We need 1,000 floors a year for the ring-shaped waste cup of a seawater skimmer, each joining a lower riser tube, an upper riser tube and the cup's wall, watertight under 12 N of liquid. With the lower riser's top end as datum, the upper riser and the wall both start 2 mm above it; the riser ends are 89 mm outside and 84 mm inside, the wall's end is 159 mm outside and about 154 mm inside, and all three are turned true over 2.5 mm. A drain spigot with a 10 mm shank and a 12 x 2 mm head goes in from above at x 17, y 66 mm from the axis, a soft 10 mm hose must park upright at x 102 mm and come out sideways by hand, and a knob at x -100, y 36 mm leaves 88 mm of radius free on its side.

One flat piece can locate all three tubes, so I rout it from 6 mm PVC sheet, which takes solvent cement.

Seats of 89.4 mm, 2 mm deep, are cut from both faces. Between them stays a 2 mm ledge with an 84 mm hole, on which the two risers butt, so the ledge sets the cup's height. The wall stands in a groove 2 mm deep, from 152 to 159.4 mm across. It fits the turned outside and stays clear of the bore, which is less exact.

The disc is 168 mm across, 4 mm beyond the cup wall and 4 mm short of the knob. The spigot's hole is 10.2 mm, widened to 12.4 mm for the top 2 mm, so that its head lies flush and the cup can drain.

A tapering tab holds the hose in a 10.6 mm hole. Its slot is 7.5 mm wide, so the 10 mm hose must be squeezed to pass.

The part in CadQuery (millimetres):

```python
"""Cup floor. z = 0 is its underside, 2 mm below the lower riser's top end."""

import cadquery as cq

SHEET = 6
WALL = 3
EDGE = 1  # chamfer on sheet
SNUG, FIT, PLAY = 0.2, 0.4, 0.6  # on the diameter: between turned or moulded faces; at routed faces and raw tube; loose
SIZED, BORE_PLAY = 1, 2  # on the diameter: large tube varies by 1, so its ends are turned down that far, and their seats stay clear of the raw bore
SEAT = 2
RISER_D = 90
RISER_BORE = RISER_D - 2 * WALL
CUP_D = 160
LID_D = 168
TAB_X, TAB_D = 102, 21
TAB_SLOT = 7.5  # the hose is squeezed out through it
DRAIN = (17, 66)  # x, y
SPIGOT_SHANK_D = 10
SPIGOT_HEAD_D = 12
DRAIN_HOSE = (7, 10)


def band(d, wall):
    """The ring that a tube's end covers."""
    return cq.Workplane("XY", origin=(0, 0, SHEET)).circle(d / 2).circle(d / 2 - wall)


def groove(d, play=FIT):
    """The seat of a large tube: it fits the turned outside and clears the raw bore."""
    return band(d - SIZED + play, WALL + (BORE_PLAY - SIZED + play) / 2)


lean = (LID_D - TAB_D) / 2 / TAB_X
flank = cq.Vector(lean, (1 - lean**2) ** 0.5)
a, b = flank * (LID_D / 2), flank * (TAB_D / 2) + cq.Vector(TAB_X, 0)

hose = cq.Workplane("XY").moveTo(TAB_X, 0).circle((DRAIN_HOSE[1] + PLAY) / 2).extrude(SHEET)
slot = cq.Workplane("XY").moveTo(TAB_X + TAB_D / 2, 0).rect(TAB_D, TAB_SLOT).extrude(SHEET)

p = (
    cq.Workplane("XY")
    .moveTo(a.x, a.y)
    .threePointArc((-LID_D / 2, 0), (a.x, -a.y))
    .lineTo(b.x, -b.y)
    .threePointArc((TAB_X + TAB_D / 2, 0), (b.x, b.y))
    .close()
    .extrude(SHEET)
    .cut(hose.union(slot))
)
# the four corners of the slot
p = (
    p.edges("|Z")
    .edges(cq.selectors.BoxSelector((TAB_X, -TAB_SLOT / 2 - 1, 0), (TAB_X + TAB_D, TAB_SLOT / 2 + 1, SHEET)))
    .fillet(1.5)
)
p = p.faces("|Z").edges().chamfer(EDGE)

# the riser and its foot butt on the ledge between two seats
p = (
    p.faces(">Z")
    .workplane(origin=(0, 0, 0))
    .cboreHole(RISER_BORE, RISER_D - SIZED + FIT, SEAT)
    .faces("<Z")
    .workplane(origin=(0, 0, 0))
    .hole(RISER_D - SIZED + FIT, SEAT)
)
p = (
    p.faces(">Z")
    .workplane(origin=(0, 0, 0))
    .pushPoints([DRAIN])
    .cboreHole(SPIGOT_SHANK_D + SNUG, SPIGOT_HEAD_D + FIT, SEAT)
)

result = p.cut(groove(CUP_D).extrude(-SEAT))
```
